- Holds a bundle of cables upright where it comes up through a sheet deck inside an equipment cart.
- Datum: the centre of the cable hole, on the deck's upper face.
- The hole has a rubber grommet with a rim 38 mm in diameter and 3 mm high.
- The deck is 1.5 mm thick. It has two 4.5 mm holes, 36 and 51 mm in front of the datum, for M4 screws that come from below.
- The bundle is up to 14 mm thick and is tied at 35 and 100 mm above the deck.
- Someone tugging at a cable may pull with 30 N, in any direction, at the upper tie.
- Dry indoor air, out of sight.
- Two to a cart, 80 a year.

A cable tie needs something stiff close to the hole, and a folded angle is the simplest form of it.

- **Position:** the upright's face stands 20 mm from the hole's centre, 1 mm clear of the grommet's rim. The 40 mm foot points away from the hole, so the cables rise straight along the post.
- **Height:** 110 mm, which leaves 10 mm above the upper tie.
- **Section:** 24 x 3 mm. A 30 N tug bends it most at the foot's first screw hole, with 30 x 98.5 / ((24 - 4) x 3² / 6) = 99 MPa. In 1.5 mm sheet it would be about 400 MPa, and the post would stay bent.
- **Fixing:** the foot itself is tapped M4, about four turns in 3 mm, so nobody has to hold nuts on top of the deck.
- **Material and process:** galvanised sheet, cut by laser and folded once. It needs no paint inside the cart.

The part in CadQuery (millimetres):

```python
"""Loom post. The origin lies on the deck's upper face, in line with the upright's cable side, 20 mm in front of the cable hole's centre; the front is -Y."""

import cadquery as cq

PLATE = 3
LOOM_W = 24
LOOM_FOOT = 40
LOOM_SCREWS = [(0, -16), (0, -31)]
LOOM_POST_L = 110

# Sheet folded along a line, with an inside radius of one thickness.
post = (
    cq.Workplane("YZ")
    .polyline([
        (-LOOM_FOOT, 0),
        (0, 0),
        (0, LOOM_POST_L),
        (-PLATE, LOOM_POST_L),
        (-PLATE, PLATE),
        (-LOOM_FOOT, PLATE),
    ])
    .close()
    .extrude(LOOM_W / 2, both=True)
    .edges(cq.selectors.NearestToPointSelector((0, 0, 0)))
    .fillet(2 * PLATE)
    .edges(cq.selectors.NearestToPointSelector((0, -PLATE, PLATE)))
    .fillet(PLATE)
)

holes = cq.Workplane("XY").pushPoints(LOOM_SCREWS).circle(4 / 2).extrude(PLATE)

result = post.cut(holes)
```
